A small shark-styled cat toy needs its back, which closes the body. From the middle of the wheel axis, x runs along it, y to the tail, z up. The tray below ends at z = 0, 35 mm wide and rounding off at y = 39.6, with a 0.8 mm high lip 0.67 mm inside its skin, broken for 16 mm at the USB-C socket. Three 1.7 mm screws rise 4.8 mm from z = -2.4 at (±10.5, -6.8) and z = -3.4 at (0, 31.4). Gearmotors, 10 mm round and 8 over fore-and-aft flats, lie at x = ±3 to ±21.7, then 6 mm axle flanges at ±22.9 to ±23.8, which the bearings must keep in, and 4.6 mm axle journals at ±23.9 to ±25.9, in 14.4 mm wheel hollows. The circuit board's top, at z = 2.4, must not lift under 30 N from below. LEDs at y = 8.5 shine sideways into the wheels. A USB-C socket, 8.94 x 3.2 mm, faces out at (-13.3, 24.8, 0). We need 100,000 a year.

The cover is injection moulded in ABS with a 1.4 mm wall. It parts at its rim, so port, light windows and bearings are open notches there and need no slide.

Its half collars close the journal bearings with 0.2 mm of play. Ribs at x = ±5.5 close over the motor cans, and their rear ends also press on the front edge of the board. Two posts clamp the board at the tail. Together they hold it against the 30 N from below.

Three 3.6 mm bosses reach down past the rim to the screws' joint faces. The pilot holes are 1.35 mm at the middle of the grip. A rebate leaves 0.55 mm of wall outside the tray's lip, with 0.12 mm of play, and a 0.2 mm reveal hides small mismatches at the seam.

The windows are 2.6 mm wide and reach z = 4.4. The fin stands about 4 mm high and flows into the back with a 2 mm radius.

CAD program (build123d, mm):

```python
"""Upper shell."""

import math
from bisect import bisect
from functools import cache
from build123d import *

UP, DOWN = 1, -1
RIGHT, LEFT = -1, 1  # the toy runs toward -y
SIDES = (RIGHT, LEFT)
DRAFT = 0.7  # ribs, bosses and bores
SLOPE = math.tan(math.radians(DRAFT))
BODY_ROWS = [
    (0, 17.6, 11.4, 16, 11.4, 16, 0.5),
    (5, 17.4, 10.7, 7, 11.2, 15, 0.3),
    (11, 16.9, 9.9, 4.2, 10.9, 14, 0),
    (18, 15.9, 9.6, 2.9, 10.6, 11, 0),  # the belly, square round the battery in the tray below
    (26, 13.7, 8.9, 2.5, 9.5, 3.4, 0),
    (34, 11.6, 7.3, 2.3, 8.1, 2.4, 0),
    (40, 10.3, 6.7, 2.2, 7.2, 2.2, 0),
]
DOME_Y = 29  # the tail rounds off from here
TAIL_Y = 39.6
LEAN = 0.03  # draft of the flanks
WALL = {UP: 1.4, DOWN: 1.6}
SEAM = 0.2  # the reveal between the shells
LIP_H = 0.8
LIP_LAND = 0.55  # what the rebate leaves of the upper wall
PAST = 4  # rooms and notches run this far past the seam
DEEP = 11.5  # ribs and posts grow from this far above or below the seam
LEAD_IN = 0.3  # on seats, pockets and bores
FIN_ROOT = (0, 27, 8.6)
FIN_SLANT = 11  # of the back under the fin
FIN_ROWS = [(-1, -7.6, 7.4, 3.4), (-0.1, -6, 6, 2.4), (0.7, -4.4, 5.2, 1.75), (1.6, -2.8, 4.7, 1.45), (2.6, -1.1, 4.2, 1.25), (3.4, 0.2, 3.7, 1), (3.9, 1.2, 3.1, 0.6), (4.05, 1.8, 2.6, 0.25)]
FIN_BLEND = 2
MOTOR_D = 10
MOTOR_FLATS = 8
MOTOR_L = 18.7
MOTOR_X = 21.7  # the head's face
MOTOR_BACK = MOTOR_X - MOTOR_L
SEAT_PLAY = 0.1  # in the saddle round the can's back, which takes the torque
MOTOR_FLOAT = 0.3  # round the head and at both ends: more than the axle can move, so that a blow on a wheel passes the gear head by
SADDLE_X = 5.5
RIB = 1.1
COLLAR_R = 6.9  # a wheel that is bent aside lands on it with its rim, after 0.3
COLLAR_X, COLLAR_END_R, COLLAR_CONE = 25.9, 4.7, 2.3
BEARING_L = 2
JOURNAL_D, JOURNAL_PLAY = 4.6, 0.2
THRUST_ROOM_R = 4.2
SCREW_D = 1.7
SCREW_L = 6
FRONT_SCREWS = [(side * 10.5, -6.8, -2.4) for side in SIDES]
REAR_SCREW = (0, 31.4, -3.4)
SCREWS = [*FRONT_SCREWS, REAR_SCREW]
PILOT_D, PILOT_DEEP = 1.35, 9.6  # cored to the wall
BOSS_D = 3.6
WELL_FLOOR = 1.2
USB_H = 3.2
PORT_W, PORT_H = 9.3, 3.6
PORT_X, PORT_Y = -13.3, 24.8  # middle of the socket's mouth
PORT_SLANT = 16  # of the flank there
PORT_BEVEL = 0.6
PLUG_W, PLUG_GAP = 12.6, 0.4  # the flank is dished for the body of a plug, which latches 0.45 before the mouth at most
PORT = Location((PORT_X, PORT_Y, 0), (0, 0, 90 - PORT_SLANT))  # y points out of the mouth
BOARD_T = 0.8
BOARD_Z = USB_H / 2  # the socket hangs under it, on the seam
BOARD_TOP = BOARD_Z + BOARD_T
BOARD_FRONT = 4.4
SOCKET_OVERHANG = 1.22
BOARD_PLAY = 0.3
PEGS = [(side * 5.8, 30.2) for side in SIDES]
POST_D = 2.8
LAMP_X, LAMP_Y = 13.4, 8.5
WINDOW_W, WINDOW_TOP = 2.6, 4.4


def body_row(y):
    """The sizes of BODY_ROWS at y, on smooth curves that leave the barrel level, and rounded off at the tail."""
    def rate(k, i):
        before, after = BODY_ROWS[max(k - 1, 0)], BODY_ROWS[min(k + 1, len(BODY_ROWS) - 1)]
        return (after[i] - before[i]) / (after[0] - before[0]) if k and BODY_ROWS[k][i] else 0

    k = max(bisect([row[0] for row in BODY_ROWS], y) - 1, 0)
    a, b = BODY_ROWS[k], BODY_ROWS[k + 1]
    step = b[0] - a[0]
    t = max(y - a[0], 0) / step
    half, back, back_n, belly, belly_n, waist = (
        (1 - t) ** 2 * ((1 + 2 * t) * a[i] + t * step * rate(k, i)) + t * t * ((3 - 2 * t) * b[i] + (t - 1) * step * rate(k + 1, i)) for i in range(1, 7))
    dome = math.sqrt(1 - (max(y - DOME_Y, 0) / (TAIL_Y - DOME_Y)) ** 2)
    return half * dome, {UP: back * dome, DOWN: belly * dome}, {UP: back_n, DOWN: belly_n}, waist


def arch(y, side, inset):
    """The section at y above or below the seam, inset from the skin."""
    near = [(body_row(y + inset * math.sin(t)), inset * math.cos(t)) for t in map(math.radians, range(90))]
    half = min(row[0] - under for row, under in near)
    high = min(row[1][side] - under for row, under in near)
    _, _, fullness, waist = body_row(y)
    poles = []
    for turn in map(math.radians, (0, 4, 15, 30, 45, 60, 75, 86)):
        across, rise = math.cos(turn) ** (2 / fullness[side]), math.sin(turn) ** (2 / fullness[side])
        poles.append(Vector(across * (half - LEAN * high * rise), y, side * rise * (high - waist * (1 - across ** 2))))
    poles += [Vector(0, y, side * (high - waist)), *(Vector(-p.X, p.Y, p.Z) for p in reversed(poles))]
    spans = len(poles) - 3
    curve = Edge.make_bspline(poles, [0] * 3 + list(range(spans + 1)) + [spans] * 3, 3)
    return Face(Wire([curve, Edge.make_line(poles[-1], poles[0])]))


@cache
def half_body(side, inset=0.0):
    """The body above or below the seam: a barrel round the axle that flows into the tail."""
    stations = [DOME_Y * k / 14 for k in range(14)] + [DOME_Y + (TAIL_Y - inset - DOME_Y) * math.sin(math.radians(turn)) for turn in range(0, 85, 12)]
    sections = [arch(y, side, inset) for y in stations]
    with BuildPart() as body:
        loft(sections)
        revolve(sections[0], Axis((0, 0, 0), (side, 0, 0)), 90)
    return body.part


@cache
def seam_face(side, inset):
    return half_body(side, inset).faces().filter_by(Plane.XY).sort_by(SortBy.AREA)[-1]


@cache
def room(side, share=1.0):
    """The hollow of one shell inside that share of its wall, carried on past the seam."""
    inset = share * WALL[side]
    with BuildPart() as hollow:
        add(half_body(side, inset))
        extrude(seam_face(side, inset), PAST, dir=(0, 0, -side))
    return hollow.part


def blade(root, rows):
    """A fin of elliptic sections that stands on the plane root."""
    with BuildPart() as fin:
        for high, front, rear, half in rows:
            with BuildSketch(root.offset(high)):
                with Locations(((front + rear) / 2, 0)):
                    Ellipse((rear - front) / 2, half)
        loft()
    return fin.part


def collars(side):
    """Half collars that reach round the gear heads into the wheels, and end in the axles' bearings."""
    root = BODY_ROWS[0][1] - 0.5
    with BuildPart() as pair:
        with BuildSketch():
            Polygon((root, 0), (COLLAR_X, 0), (COLLAR_X - COLLAR_END_R * SLOPE, COLLAR_END_R), (COLLAR_X - COLLAR_CONE, COLLAR_R - 0.15), (root, COLLAR_R), align=None)
            fillet(vertices().sort_by(Axis.Y)[-2], 1)
            mirror(about=Plane.YZ)
        revolve(axis=Axis((0, 0, 0), (side, 0, 0)), revolution_arc=180)
    return pair.part


def plug_dish(side):
    with BuildPart() as dish:
        with BuildSketch(Plane(PORT)):
            with Locations((0, PLUG_GAP)):
                Polygon((-PLUG_W / 2, 0), (PLUG_W / 2, 0), (PLUG_W / 2 + 3, 1), (-PLUG_W / 2 - 3, 1), align=None)
        extrude(amount=side * 6, taper=-DRAFT)
    return dish.part


def lip_break(play=0.0):
    """The lip stops on either side of the dish."""
    return PORT * Solid.make_box(PLUG_W + 3 + 2 * play, 6, 4).moved(Location((-PLUG_W / 2 - 1.5 - play, -3, -1)))


@cache
def upper_skin():
    slant = math.radians(FIN_SLANT)
    with BuildPart() as skin:
        add(half_body(UP))
        add(blade(Plane(FIN_ROOT, (0, math.cos(slant), -math.sin(slant)), (0, math.sin(slant), math.cos(slant))), FIN_ROWS))
        fillet(skin.edges(Select.NEW), FIN_BLEND)
        add(collars(UP))
        add(plug_dish(UP), mode=Mode.SUBTRACT)
        split(bisect_by=Plane.XY.offset(SEAM))
    return skin.part


def rib(side, xs, ys, tip, lead=0.0):
    """A drafted rib of one shell, with the size xs by ys at its tip, which may have a lead-in."""
    high = DEEP - side * tip
    with BuildPart() as wall:
        with BuildSketch(Plane.XY.offset(side * DEEP)):
            with Locations((sum(xs) / 2, sum(ys) / 2)):
                Rectangle(abs(xs[1] - xs[0]) + 2 * high * SLOPE, abs(ys[1] - ys[0]) + 2 * high * SLOPE)
        extrude(amount=-side * high, taper=DRAFT)
        if lead:
            chamfer(wall.faces().sort_by(Axis.Z)[0 if side == UP else -1].edges(), lead)
    return wall.part


def post(x, y, root, tip, d):
    """A drafted round post or core pin from the height root to the height tip, where it is d across."""
    high = abs(tip - root)
    return Solid.make_cone(d / 2 + high * SLOPE, d / 2, high, Plane((x, y, root), z_dir=(0, 0, tip - root)))


def across(at, thick=RIB):
    return at - thick / 2, at + thick / 2


@cache
def motor_seats(side, play=MOTOR_FLOAT, mouth=0.0):
    """The room of both gearmotors, with a lead-in at that height from the seam, and the bearings of their axles."""
    r, flat, face = MOTOR_D / 2 + play, MOTOR_FLATS / 2 + play, MOTOR_X + play
    bore, thrust = (JOURNAL_D + JOURNAL_PLAY) / 2, COLLAR_X - BEARING_L
    flank = [(flat, r + 1), (flat + r * SLOPE, mouth + 2 * LEAD_IN), (flat + r * SLOPE + LEAD_IN, mouth), (flat + r * SLOPE + LEAD_IN, -r - 1)]
    with BuildPart() as seats:
        with BuildSketch():
            Polygon((MOTOR_BACK + 1, 0), (face + r * SLOPE, 0), (face, r), (MOTOR_BACK + 1, r), align=None)
        revolve(axis=Axis.X)
        with BuildSketch(Plane.YZ):
            Polygon(*[(y, side * z) for y, z in flank], *[(-y, side * z) for y, z in reversed(flank)], align=None)
        extrude(amount=COLLAR_X, mode=Mode.INTERSECT)
        with BuildSketch():
            Polygon((MOTOR_X, 0), (COLLAR_X + 1, 0), (COLLAR_X + 1, bore), (thrust + LEAD_IN, bore), (thrust, bore + LEAD_IN),
                    (thrust - THRUST_ROOM_R * SLOPE, THRUST_ROOM_R), (MOTOR_X, THRUST_ROOM_R), align=None)
        revolve(axis=Axis.X)
        mirror(about=Plane.YZ)
    return seats.part


@cache
def openings(side):
    """Half of the bevelled charging port, and in the upper shell the light windows."""
    with BuildPart() as cuts:
        for out, wider in ((-2.2, 0), (PLUG_GAP - PORT_BEVEL, 0), (PLUG_GAP + PORT_BEVEL, 2 * PORT_BEVEL)):
            with BuildSketch(Plane(PORT * Location((0, out, 0), (-90, 0, 0)))):
                with Locations((0, -side * (PORT_H / 2 - PAST))):
                    RectangleRounded(PORT_W + 2 * wider, 2 * PAST + 2 * wider, 1.4 + wider)
        loft(ruled=True)
        if side == UP:
            for way in SIDES:
                with BuildSketch(Plane.YZ.offset(way * LAMP_X)):
                    with Locations((LAMP_Y, WINDOW_TOP - PAST)):
                        RectangleRounded(WINDOW_W, 2 * PAST, 1)
                extrude(amount=way * 5)
    return cuts.part


@cache
def upper_ribs():
    clear = LIP_H + 0.3
    with BuildPart() as ribs:
        for way in SIDES:
            add(rib(UP, across(way * SADDLE_X), (-DEEP, BOARD_FRONT + 1), BOARD_TOP))  # saddle; its rear end clamps the board
        for x, y, joint in FRONT_SCREWS:
            add(rib(UP, across(x), (-DEEP, y), clear))
        for x, y, joint in SCREWS:
            add(post(x, y, DEEP, joint, BOSS_D))
        for x, y in PEGS:
            add(post(x, y, DEEP, BOARD_TOP, POST_D))
        add(motor_seats(UP, SEAT_PLAY), mode=Mode.SUBTRACT)
        add(room(UP, 0.5), mode=Mode.INTERSECT)
    return ribs.part


def pilot_holes():
    """PILOT_D across at the middle of the screw's grip, with a lead-in."""
    tip_d = PILOT_D - (2 * PILOT_DEEP - SCREW_L + WELL_FLOOR) * SLOPE
    return [post(x, y, joint, joint + PILOT_DEEP, tip_d) + Solid.make_cone(SCREW_D / 2, tip_d / 2, 0.4, Plane((x, y, joint))) for x, y, joint in SCREWS]


@cache
def rebate():
    """The step for the lower shell's lip, and room for the board's edge at the socket."""
    with BuildPart() as step:
        extrude(seam_face(DOWN, LIP_LAND), LIP_H, dir=(0, 0, 1))
        add(lip_break(), mode=Mode.SUBTRACT)
        with BuildSketch(Plane(PORT)):
            with Locations((0, BOARD_PLAY - SOCKET_OVERHANG)):
                Rectangle(PLUG_W, 3, align=(Align.CENTER, Align.MAX))
        extrude(amount=BOARD_TOP + 0.2)
    return step.part


with BuildPart() as shell:
    add(upper_skin())
    add(room(UP), mode=Mode.SUBTRACT)
    add(rebate(), mode=Mode.SUBTRACT)
    add([motor_seats(UP), openings(UP)], mode=Mode.SUBTRACT)
    add(upper_ribs())
    add(pilot_holes(), mode=Mode.SUBTRACT)

result = shell.part
```
